Three power transistors and a diode in a compact mains supply give off 20 W together (8, 4, 4 and 4 W). They need a heat sink that stands on the circuit board.

Zero is on the board's top, in the plane of the devices' backs, at the middle of the row. The devices are insulated packages, 10 mm wide, at 6.5 and 19.5 mm either side of zero. Each is held by an M3 screw 18 mm above the board, and their bodies reach up to 21.3 mm. The screws enter 3.3 mm past the devices' backs.

A fan draws air along the row at about 4 m/s, entering at up to 40 C. There is 32 mm of height. Away from the devices a capacitor begins at 11.7 mm; on their side a choke begins at 7.6 mm. The row may be 64 mm long. M3 screws come up through the board and enter 4.4 mm. 100,000 a year.

Air moves along the row, so the fins should too, and that makes the part a sawn length of extrusion: 6063-T6 aluminium, 54 mm long and 29 mm high.

A spine 4.5 mm thick spreads the heat and gives the M3 device screws enough thread. Seven fins, 1.2 mm thick and 6 mm deep, stand on the side away from the devices. The gaps are 2 mm, so no fin is deeper than three gaps, which keeps the extrusion die sound. One gap is 5.6 mm wide, at the height of the device screws, so their holes can be drilled and tapped right through. Above the devices there was free space, and two fins of 5 mm use it.

About 7,600 mm2 meets the air. At an assumed 50 W/m2K, 20 W warms the sink by some 53 K above the air; this is to be tested.

The foot is thickened to 6 mm for two tapped holes from below, 44 mm apart.

The part in FreeCAD (millimetres):

```python
"""Switch heat sink."""

import FreeCAD as App
import Part
from FreeCAD import Vector

SPINE, FIN_L, BACK_FIN_L, FIN_T, FINS, DEVICE_Z = 4.5, 6, 5, 1.2, (8.8, 12, 15.2, 22, 25.2, 28.4), 18
SWITCH_SINK = (24.3, 94, 54)
DEVICE_YS = (-19.5, -6.5, 6.5, 19.5)


def sink_feet(length):
    return [(SPINE / 2 + 0.75, k * (length / 2 - 5)) for k in (-1, 1)]


def sink_section():
    """Finned toward +x; flat toward -x for the devices, with two fins above them."""
    points = [(0, 0), (SPINE + 1.5, 0), (SPINE + 1.5, 5), (SPINE + FIN_L, 5), (SPINE + FIN_L, 5 + FIN_T), (SPINE, 5 + FIN_T)]
    for z in FINS:
        points += [(SPINE, z - FIN_T / 2), (SPINE + FIN_L, z - FIN_T / 2), (SPINE + FIN_L, z + FIN_T / 2), (SPINE, z + FIN_T / 2)]
    back = [p for z in FINS[:-3:-1] for p in ((0, z + FIN_T / 2), (-BACK_FIN_L, z + FIN_T / 2), (-BACK_FIN_L, z - FIN_T / 2), (0, z - FIN_T / 2))]
    return points[:-1] + back[1:]


length = SWITCH_SINK[2]
devices = DEVICE_YS

points = [Vector(x, -length / 2, z) for x, z in sink_section()]
sink = Part.Face(Part.makePolygon(points + points[:1])).extrude(Vector(0, length, 0))
sink = sink.makeFillet(0.4, [e for e in sink.Edges if e.BoundBox.YLength > length / 2])

for y in devices:
    sink = sink.cut(Part.makeCylinder(3 / 2, SPINE, Vector(0, y, DEVICE_Z), Vector(1, 0, 0)))
for x, y in sink_feet(length):
    sink = sink.cut(Part.makeCylinder(3 / 2, 5.5, Vector(x, y, 0)))
    sink = sink.cut(Part.makeCylinder(2.5 / 2, 7, Vector(x, y, 0)))

result = sink
Part.show(result)
```
